Design the carrier for a hot plate's terminals, 20 a year. Datum: the middle of the plate's front face, at its underside. Eleven shoulder screws, 7 x 1.7 mm, stand 25 mm up at a pitch of 250 mm. At the same height are heater collars of 19 mm, from 31.25 mm out at a pitch of 62.5 mm. Four feeds in 16 mm sleeves arrive 21 mm below, at ±175 and ±425 mm. Twelve ceramic blocks, from ±125 mm at a pitch of 250 mm, stand 23 mm forward, each on two M4 screws 68 mm apart. Ten M4 cable clips stand between them, at ±230, ±490, ±720, ±1,000 and ±1,230 mm, with their screws 22.5 mm forward, or 21.5 mm at ±490 mm. Two M6 earth studs stand on the carrier's floor 14 mm forward, 312.5 and 562.5 mm to the left. A cover's inner face is 48.5 mm forward, with seven M4 screws 30 mm below datum at a pitch of 450 mm; its ends leave 2,983 mm. Nothing may hang lower than 50 mm. At 200 °C the plate outgrows the carrier by up to 5.3 mm at the last screws. Liquid must drain.

A folded channel of 1.52 mm 304 gives a floor for the blocks, a back to hang by and a 27 mm front lip for the cover's screws. It stands the heat, and laser and brake suit 20 a year. It is 2,982 mm long and 48.5 mm deep.

The back is 62 mm high, so it stops 1.5 mm below the heater collars. Only eleven ears, 30 mm wide, rise between the heaters to the shoulder screws. The middle ear has a round 7.5 mm hole that locates the tray. The others have slots of 20 x 7.5 mm, which give the shoulder 6.5 mm each way against 5.3 mm of growth. The sheet is 0.18 mm thinner than the shoulder is long, so it slides.

The feeds pass 25 mm holes, with 4.5 mm to spare round each sleeve. Holes of 5.4 mm take clinch nuts for blocks, clips and cover, and six of 6 mm drain the floor. The sliding ears are no sure earth, so two M6 studs are projection-welded to the floor for earth wires. They need no holes, and are not drawn here.

The part in build123d (millimetres):

```python
"""Terminal tray. Its middle line lies on y = 0 and its floor's underside on z = 0, so the origin is 24.24 mm forward of the brief's datum and 48 mm below it. The middle ear's round hole locates it, and the plate grows along the slots of the others."""

import math
from typing import NamedTuple
from build123d import *

SIDES = (-1, 1)
UP, DOWN, FRONT, BACK, LEFT, RIGHT = [0, 0, 1], [0, 0, -1], [0, -1, 0], [0, 1, 0], [-1, 0, 0], [1, 0, 0]
SHEET = 1.52
BEND_R = SHEET
LONG_R = 4.5
CORNER_R = 4
TUBE = 50.8
STUD_COLLAR = 2
CLINCH = {4: (5.4, 7.9), 5: (6.4, 8.7)}
FRAME_W = 1000
FRAME_Z = 110
DECK_Z = FRAME_Z + TUBE
PLATE_L = 3000
PLATE_W = 1020
PLATE_T = 50
TOP = 760
PLATE_Z, PLATE_FRONT = TOP - PLATE_T, -PLATE_W / 2
ZONES = 4
ZONE_L = PLATE_L / ZONES
ZONE_X = [(k - 1.5) * ZONE_L for k in range(ZONES)]
GROUP_PITCH = ZONE_L / 3
HEATER_Z = PLATE_Z + PLATE_T / 2
GROUP_X = [x + k * GROUP_PITCH for x in ZONE_X for k in (-1, 0, 1)]
CONDUIT_X = (-425, -175, 175, 425)
CONDUIT_Z = 689
DUCT_W = 50
DUCT_Z = 662
COVER_INSET = 1
DUCT_FRONT, COVER_L = PLATE_FRONT - DUCT_W, PLATE_L - 2 * (COVER_INSET + SHEET)
GASKET_T = 6
TRAY_L, TRAY_BACK, TRAY_LIP, TRAY_HOLE, TRAY_Y = COVER_L - 2 * GASKET_T - 1, 62, 27, 25, DUCT_FRONT + (DUCT_W + SHEET) / 2
TRAY_EAR, TRAY_SLOT, TRAY_SCREW_X = (30, 20), (20, 7.5), [GROUP_PITCH * k for k in range(-5, 6)]
TRAY_DRAIN = 6
COVER_SCREW_X, COVER_SCREW_Z = [450 * k for k in range(-3, 4)], 680
BLOCK_HOLES = 68
BLOCK_Y = PLATE_FRONT - 23
TRAY_FLOOR, FEED_LANE_Y = DUCT_Z + SHEET, BLOCK_Y - 16
CAB_W = 1600
CAB_H = 420
CAB_D = 270
BORDER = 30
CAB_FRONT = -FRAME_W / 2
CAB_BACK = CAB_FRONT + CAB_D
CAB_TOP = DECK_Z + CAB_H
OPENING = (CAB_W - 2 * BORDER, CAB_H - 2 * BORDER)
FAN_Y = CAB_FRONT + CAB_D / 2
SENSOR_GLAND_X = -693
DOOR_GAP = 3
MEETING_GAP = 4
DOOR_W = (OPENING[0] - MEETING_GAP) / 2 - DOOR_GAP
DOOR_X, DOOR_BACK = (DOOR_W + MEETING_GAP) / 2, CAB_FRONT + SHEET
ZONE_PITCH = 165
LIMITERS = [(-DOOR_X + s * ZONE_PITCH, 494) for s in SIDES]
DOOR_TRUNK_Z = {-1: 295, 1: 275}
FAN_EARTH = (54.5, 38)
INTERLOCK_X = (-216, 270)
PANEL = (1420, 346, 2.28)
STANDOFF_H = 20
PANEL_Y = CAB_BACK - STANDOFF_H - PANEL[2]
POLE = 18
FEED_BLOCK = (477, 4)
MAIN_BREAKER = (630, 7)
TRUNK_GAPS = ((FEED_BLOCK[0], 1), (MAIN_BREAKER[0] - 1.5 * POLE, 3))
LOW_TRUNK_Z = 203
CLIP_BAND = 1.5
CLIP_EAR = 11
POST_H = 30
LOOM_X = 725
LOOM_RISE = 45
LOOM_BORE = {-1: 18, 1: 16}
RISER_CLIP_Z, MAINS_CLIP_Z, SENSOR_CLIP_Z, FAN_CLIP_Z, ROOF_CLIP_Y, FLOOR_CLIP_Y = 390, 432, 460, (360, 240), -372, -358
FEED_CLIPS = ((230, 8), (490, 10), (720, 8), (1000, 8), (1230, 8))  # x and bore in each half of the terminal duct


def folded(points, radius=BEND_R, thick=SHEET):
    """Section of folded sheet about its middle line."""
    with BuildSketch() as section:
        with BuildLine():
            FilletPolyline(*points, radius=radius + thick / 2)
        trace(line_width=thick)
    return section.sketch


def channel(width, left, right, thick=SHEET):
    x = (width - thick) / 2
    return [(-x, left), (-x, thick / 2), (x, thick / 2), (x, right)]


def tray_section():
    return channel(DUCT_W - SHEET, TRAY_LIP, TRAY_BACK + TRAY_EAR[1])


def spread(places, offsets):
    return [place * Pos(*offset) for place in places for offset in offsets]


blocks = [Pos(x, BLOCK_Y, TRAY_FLOOR) for x in GROUP_X]
block_screws = spread(blocks, [(s * BLOCK_HOLES / 2, 0) for s in SIDES])


class Clip(NamedTuple):
    """A cable clip: its loop stands over a spot of its host's face, and its tail points to its fixing."""
    host: str
    fixing: str
    bore: int
    spot: tuple
    normal: list
    tail: list

    def pieces(self):
        return [self.fixing, f"Cable clip {self.bore}", *(("Tie washer", "Tie nut") if self.fixing == "Tie stud" else ("Clip washer", "Clip screw"))]

    def foot(self):
        screw = Vector(self.spot) + Vector(self.tail) * (self.bore / 2 + CLIP_BAND + CLIP_EAR)
        return Plane(screw, Vector(self.normal).cross(Vector(self.tail)), self.normal).location

    def seat(self):
        return self.foot() * Pos(0, 0, {"Clip nut": 0, "Tie stud": STUD_COLLAR}.get(self.fixing, POST_H))

    def centre(self):
        outside = self.bore / 2 + CLIP_BAND
        return (self.seat() * Pos(0, CLIP_EAR + outside, outside)).position


DOORS, HANDS, ALONG_X = ["Left door-1", "Right door-1"], dict(zip(SIDES, ("left", "right"))), dict(zip(SIDES, (LEFT, RIGHT)))
clips = {
    **{f"{HANDS[s]} door clip": Clip(door, "Clip post", LOOM_BORE[s], (s * LOOM_X, DOOR_BACK, DOOR_TRUNK_Z[s] + LOOM_RISE), BACK, ALONG_X[-s])
       for s, door in zip(SIDES, DOORS)},
    **{f"{HANDS[s]} back clip": Clip("Cabinet back-1", "Clip post", LOOM_BORE[s], (s * LOOM_X, CAB_BACK - SHEET, LOW_TRUNK_Z + LOOM_RISE), FRONT, ALONG_X[s])
       for s in SIDES},
    **{f"riser clip {n}": Clip(DOORS[0], "Clip post", 10, (x, DOOR_BACK, RISER_CLIP_Z), BACK, RIGHT) for n, (x, _) in enumerate(LIMITERS, 1)},
    **{f"roof clip {n}": Clip("Cabinet roof-1", "Clip post", 10, (x, ROOF_CLIP_Y, CAB_TOP - SHEET), DOWN, ALONG_X[math.copysign(1, x)])
       for n, x in enumerate(CONDUIT_X, 1)},
    "mains clip": Clip("Mounting plate-1", "Clip pillar", 18, (TRUNK_GAPS[1][0], PANEL_Y, MAINS_CLIP_Z), FRONT, RIGHT),
    "sensor clip": Clip("Mounting plate-1", "Clip pillar", 10, (SENSOR_GLAND_X, PANEL_Y, SENSOR_CLIP_Z), FRONT, RIGHT),
    **{f"fan clip {n}": Clip("Left side-1", "Tie stud", 6, (SHEET - CAB_W / 2, FAN_Y + FAN_EARTH[1], z), RIGHT, FRONT) for n, z in enumerate(FAN_CLIP_Z, 1)},
    **{f"floor clip {n}": Clip("Cabinet floor-1", "Tie stud", 6, (x, FLOOR_CLIP_Y, DECK_Z + SHEET), UP, RIGHT) for n, x in enumerate(INTERLOCK_X, 1)},
    **{f"{HANDS[s]} duct clip {n}": Clip("Terminal tray-1", "Clip nut", bore, (s * x, FEED_LANE_Y, TRAY_FLOOR), UP, BACK)
       for s in SIDES for n, (x, bore) in enumerate(FEED_CLIPS, 1)},
}


def clips_with(piece):
    return [name for name, clip in clips.items() if piece in clip.pieces()]


def clip_feet(piece):
    return [clips[name].foot() for name in clips_with(piece)]


with BuildPart() as tray:
    extrude(Plane.YZ * folded(tray_section(), LONG_R), TRAY_L / 2, both=True)
    with BuildSketch(Plane.XZ):
        with Locations((0, TRAY_BACK)):
            Rectangle(TRAY_L, TRAY_EAR[1], align=(Align.CENTER, Align.MIN))
        with Locations(*[(x, TRAY_BACK) for x in TRAY_SCREW_X]):
            RectangleRounded(TRAY_EAR[0], 2 * TRAY_EAR[1], CORNER_R, mode=Mode.SUBTRACT)
        with Locations((0, HEATER_Z - DUCT_Z)):
            Circle(TRAY_SLOT[1] / 2)
            with Locations(*[(x, 0) for x in TRAY_SCREW_X if x]):
                SlotOverall(*TRAY_SLOT)
        with Locations(*[(x, CONDUIT_Z - DUCT_Z) for x in CONDUIT_X]):
            Circle(TRAY_HOLE / 2)
    extrude(amount=-DUCT_W, mode=Mode.SUBTRACT)
    with BuildSketch(Plane.XZ):
        with Locations(*[(x, COVER_SCREW_Z - DUCT_Z) for x in COVER_SCREW_X]):
            Circle(CLINCH[4][0] / 2)
    extrude(amount=DUCT_W, mode=Mode.SUBTRACT)
    with Locations(*[(nut.position.X, nut.position.Y - TRAY_Y) for nut in block_screws + clip_feet("Clip nut")]):
        Hole(CLINCH[4][0] / 2)
    with Locations(*[(x, 0) for x in TRAY_SCREW_X[::2]]):
        Hole(TRAY_DRAIN / 2)

result = tray.part
```
